Design the finger of a robot's parallel gripper. Two face each other, and 60 are made a year.

Take the inner pin as origin, x toward the tip, y away from the opposite finger. Two 10 mm pins, at (0, 0) and (−25, 22), join the finger to two pairs of steel links. The links lie above and below it with 25 mm between them, and have round ends of 10 mm radius. They swing through 68° while the finger keeps its direction, and the finger turns on the pins.

A rubber pad, 100 × 42 × 3 mm, is glued on. Its gripping face must lie at y = −27, centred at x = 75.

The grip presses with 600 N, at worst on the very tip. Fingers get knocked against stone and steel, in all weathers.

A finger that strikes stone should not dent or bend, so it is milled from 7075-T6, the harder of the common plate alloys. Its outline is symmetrical about mid-thickness, so turned over it serves on the other side.

The rear is a tongue 24.6 mm thick, which leaves 0.2 mm to the links on each side. It goes on to x = 14, 4 mm past the links' round ends, so they swing freely. From there the finger is 44 mm thick, to back the pad's full width.

In side view it steps down from the pins to the pad's seat at y = −24 and tapers to 13 mm near the tip. At x = 70 it is 17 mm deep. With 600 N at the tip the stress there is 33 N m/2,120 mm³ = 16 MPa.

Both pin holes are bored to 12 mm for phosphor bronze bushes, so that bare aluminium doesn't turn on steel. With the jaws shut the two pairs of links pull and push along lines 18.3 mm apart, so 600 N at the pad's end puts 600 × 125/18.3 = 4,100 N on each pin. That is 17 MPa on its bore, and with wet grit bare bores would gall and wear. Greased bronze carries it at so slow a swing; grit still wears a bush, but a worn one can be bored out and replaced.

Each bush is 24 mm long and 12.04 mm outside. It is pressed in to 0.3 mm below the tongue's faces, with retaining compound to keep water from between bronze and aluminium, and then reamed to 10.03 mm, to turn on its pin. 4 mm of wall stays around the bushes.

CAD program (build123d, mm):

```python
"""Finger. From its inner pin; the jaw faces -y."""

import math
from build123d import *


def sin(angle):
    return math.sin(math.radians(angle))


def runs(circles):
    """The straight runs (start, end, direction) of a band laid anticlockwise along circles (x, y, r); r < 0 turns it the other way."""
    found = []
    for (x0, y0, r0), (x1, y1, r1) in zip(circles, circles[1:]):
        angle = math.atan2(y1 - y0, x1 - x0) + math.asin((r0 - r1) / math.hypot(x1 - x0, y1 - y0))
        out = Vector(math.sin(angle), -math.cos(angle))
        found.append((Vector(x0, y0) + out * r0, Vector(x1, y1) + out * r1, Vector(-out.Y, out.X)))
    return found


def band(circles, closed=True, grown=0.0):
    """The lines and arcs of that band, moved outward by grown."""
    circles = [(x, y, r + grown) for x, y, r in circles]
    straight, edges = runs(circles + circles[:closed]), []
    for (start, end, way), following in zip(straight, straight[1:] + [straight[0] if closed else None]):
        edges.append(Edge.make_line(start, end))
        if following and (following[0] - end).length > 1e-5:
            edges.append(Edge.make_tangent_arc(end, way, following[0]))
    return edges


def outline(circles, grown=0.0):
    """The face inside a closed band."""
    return Face(Wire(band(list(circles), True, grown)))


def cut_at(places, profile):
    """Sinks a round tool, given as (diameter, z) from its top to its tip, at each place."""
    tool = Solid.revolve(Face(Wire.make_polygon([(d / 2, 0, z) for d, z in [(0, profile[0][1]), *profile]])), 360, Axis.Z)
    with Locations(*places):
        add(tool, mode=Mode.SUBTRACT)


def bored(places, d, depth, lead=0.0):
    """Flat-bottomed seats."""
    cut_at(places, [(d + 2 * lead, 0), *[(d, -lead)] * bool(lead), (d, -depth), (0, -depth)])


def block(x, y, z, mode=Mode.ADD):
    """A box between three pairs of coordinates."""
    with Locations((min(x), min(y), min(z))):
        Box(abs(x[1] - x[0]), abs(y[1] - y[0]), abs(z[1] - z[0]), align=Align.MIN, mode=mode)


INNER_PIVOT = (210, 48)
OUTER_PIVOT = (185, 70)
LINK_LONG = 150
LINK_Z = 12.5
EYE_R = 10
BUSH_D = 12  # bronze bushes are pressed in, then reamed to 10.03 for the pins
JAW_SHUT = -8
FINGER_LONG = 128
FINGER_HALF = 22
PAD_THICK = 3
JAW_FACE = -(INNER_PIVOT[1] + LINK_LONG * sin(JAW_SHUT)) + 0.1  # from the finger's inner pin
OUTER_PIN = (OUTER_PIVOT[0] - INNER_PIVOT[0], OUTER_PIVOT[1] - INNER_PIVOT[1])

face = JAW_FACE + PAD_THICK
with BuildPart() as finger:
    with BuildSketch():
        add(outline([(*OUTER_PIN, EYE_R), (0, 0, EYE_R), (22, face + 4, 4), (FINGER_LONG - 2, face + 2, 2), (FINGER_LONG - 4, face + 9, 4), (70, face + 27, -10), (42, -2, 10)]))
    extrude(amount=FINGER_HALF, both=True)
    for side in (-1, 1):
        block((-40, EYE_R + 4), (-40, 40), (side * (LINK_Z - 0.2), side * FINGER_HALF), Mode.SUBTRACT)
    bored([Pos(0, 0, LINK_Z), Pos(*OUTER_PIN, LINK_Z)], BUSH_D, 2 * LINK_Z)

result = finger.part
```
